This shell turns on a fixed 30 mm shaft and holds up the returning run of a rubber track. Sizes along the axis are from its middle.
- The track rests on the flat tips of two rows of steel horns, 38 mm above the axis. The tips lie from 20.5 to 54.5 mm out on each side. Steel core bars cross 17 mm above the tips.
- The shell must keep the track from wandering sideways.
- Two pressed bushes, 34 mm outside and 34 long with their 2 mm flanges, whose undersides lie at ±50.
- A floating face seal 45 x 58 at each end, lapped face at ±62. Its housing opens at ±61 and is 11 deep, with a 61 mm lip, then a ramp from 61.8 mm that narrows inward at 10°.
- It keeps its own oil, with an M10 x 1 plug to fill it.
- Load about 1 kN, in mud. 400 a year.

At 400 a year and 1 kN a forging die won't pay, so I turn the shell from C45 bar and harden it against the horns' wear.

The treads have a 38 mm radius, which puts them at the horn tips. Between them a flange rises 15 mm, 2 mm short of the core bars. It is 34 mm wide at the root, which leaves 3.5 mm of play a side, and 28 mm at the tip, so that it finds its way between the horns.

Inside, everything is turned about one axis: bush seats, then seal housings with their lip and ramp. Over the housings the neck keeps a 37 mm radius, so the wall there is about 6 mm.

Between the bushes the bore opens to 56 mm over a length of 36. Round the shaft that holds about 60 cm³ of oil. The filler enters through the flange, where there is depth for 14 mm of thread.

The model, in CadQuery:

```python
"""Carrier roller."""

import math
import cadquery as cq

AXIS_Z = 230  # height above the ground of the axes that the track's ends turn about; the returning run's horn tips lie HORN_R higher
HORN_R = 153
CARRIER_Z = 345
SHELL_HALF = 61
SEAL_Z = 62
SEAL_H = 10
SEAL_FLOAT = 2
SEAL_FLOOR = SEAL_Z - SEAL_H - SEAL_FLOAT
SEAL_LIP, LIP_LEAD, LIP_END, RAMP_D, RAMP_START, RAMP_ANGLE, SEAL_CORNER = 61, (0.5, 0.8), 1.2, 61.8, 2.8, 10, 0.8
SEAL_DEPTH = SHELL_HALF - SEAL_FLOOR
BUSH_OD = 34
LEAD_IN = 1
CARRIER_TREAD_R, CARRIER_FLANGE_R = AXIS_Z + HORN_R - CARRIER_Z, 53
GUIDE_ROOT, GUIDE_TIP, TREAD_HALF, SHELL_NECK_R = 17, 14, 51, 37  # half widths of the flanges, which reach 15 between the horns, 2 short of the cores
PLUG_THREAD = 14
ROLLER_SUMP_R = 28
SUMP_HALF = 18


def both_halves(points):
    """An outline given for z > 0, followed by its mirror image."""
    return [*points, *[(r, -z) for r, z in reversed(points)]]


def ramp_r(depth):
    return RAMP_D / 2 - (depth - RAMP_START) * math.tan(math.radians(RAMP_ANGLE))


def seal_seat(face, way):
    """From the face at that z, the given way along z: lead-in, lip, and the ramp down to the floor."""
    lip = SEAL_LIP / 2
    return [(r, face + way * depth) for r, depth in ((lip + LIP_LEAD[0], 0), (lip, LIP_LEAD[1]), (lip, LIP_END), (RAMP_D / 2, RAMP_START), (ramp_r(SEAL_DEPTH), SEAL_DEPTH))]


BUSH_SEAT = [(BUSH_OD / 2 + LEAD_IN, SEAL_FLOOR), (BUSH_OD / 2, SEAL_FLOOR - LEAD_IN)]


def hub_inside(sump_r):
    """From the oil's room out to the end face."""
    return [(sump_r, SUMP_HALF), (BUSH_OD / 2, SUMP_HALF), *BUSH_SEAT[::-1], *seal_seat(SHELL_HALF, -1)[::-1]]


def seal_corners(body):
    return body.edges("%CIRCLE").filter(lambda e: abs(e.radius() - ramp_r(SEAL_DEPTH)) < 0.01)


def shell_outside(tread_r, flange_r):
    """From the end face to the middle flange."""
    return [(SHELL_NECK_R - LEAD_IN, SHELL_HALF), (SHELL_NECK_R, SHELL_HALF - LEAD_IN), (SHELL_NECK_R, TREAD_HALF + 4), (tread_r, TREAD_HALF), (tread_r, GUIDE_ROOT), (flange_r, GUIDE_TIP)]


tread_r = CARRIER_TREAD_R
flange_r = CARRIER_FLANGE_R

shell = (
    cq.Workplane("XZ")
    .polyline(both_halves([*hub_inside(ROLLER_SUMP_R), *shell_outside(tread_r, flange_r)]))
    .close()
    .revolve(360, (0, 0, 0), (0, 1, 0))
)
shell = seal_corners(shell).fillet(SEAL_CORNER)

# the oil filler, M10 x 1
filler = cq.Workplane("YZ", origin=(flange_r, 0, 0))
shell = shell.cut(filler.circle(5).extrude(-PLUG_THREAD)).cut(filler.circle(4.5).extrude(-flange_r))

result = shell
```
